Shaft that pushes plastic filament into a 3D printer's hot end. Positions are along its axis, from the filament's centre.

- Filament: 1.75 mm, passing square to the shaft with its centre 4.85 mm from the axis. A roller presses it against the shaft with about 60 N.
- Bearings: two 685 (5 × 11 × 5 mm, inner ring 6.9 mm outside), at −10 to −5 and 5 to 10, seated in plastic.
- Gear: brass, 51 teeth, 4 mm bore, at 11.5 to 15.5, fixed for good.
- Torque from the gear: 0.5 N m lasting, 0.8 N m peak, at up to 95 rpm.
- The filament must not slip or be ground away; some fillings are abrasive.
- Quantity: one a year.

A separate feed wheel would need its own fixing within the 10 mm between the bearings. Cutting wheel and shaft as one piece avoids that and keeps the wheel true.

The shaft is turned from C45 steel, which wears better than brass. The wheel is 8 mm across, so its surface just bites into the filament, and 6 mm wide. It is knurled for grip.

Beside it, 6.5 mm collars face the bearings. They are smaller than the 6.9 mm inner rings, so they never rub on the outer ones, and they leave 0.1 mm of end play on each side.

The journals are 5 mm. The gear's seat is 4.03 mm and knurled, for a press fit in the 4 mm bore. It is the thinnest section: 0.8 N m gives 16 × 800 / (π × 4³) = 64 MPa in shear, which C45 carries easily.

Both journals, wheel and gear seat are cut in one chucking, so they run true to each other. The ends have 0.3 mm chamfers.

The part in FreeCAD (millimetres):

```python
"""Feed shaft."""

import FreeCAD as App
import Part
from FreeCAD import Vector

FEED_D = 8
GEAR_BORE = 4
GEAR_X = (11.5, 15.5)
PRESS = 0.03
CAVITY = 5
BEARING_685 = (5, 11, 5, 6.9)
JOURNAL_D, COLLAR_D, KNURL_L, END_PLAY = BEARING_685[0], 6.5, 6, 0.1

SHOULDER = CAVITY - END_PLAY
SHAFT_STEPS = [(JOURNAL_D, -SHOULDER), (COLLAR_D, -KNURL_L / 2), (FEED_D, KNURL_L / 2), (COLLAR_D, SHOULDER), (JOURNAL_D, GEAR_X[0]), (GEAR_BORE + PRESS, GEAR_X[1])]
SHAFT_START, EDGE = -CAVITY - BEARING_685[2], 0.3


def make_feed_shaft():
    # Its middle is knurled to grip the filament, and its end to hold the gear
    steps = []
    for (d, end), start in zip(SHAFT_STEPS, [SHAFT_START] + [z for _, z in SHAFT_STEPS]):
        steps.append(Part.makeCylinder(d / 2, end - start, Vector(0, 0, start)))
    shaft = steps[0].multiFuse(steps[1:]).removeSplitter()
    ends = [e for e in shaft.Edges
            if min(abs(e.CenterOfMass.z - z) for z in (SHAFT_START, GEAR_X[1])) < 1e-4]
    return shaft.makeChamfer(EDGE, ends)


result = make_feed_shaft()
Part.show(result)
```
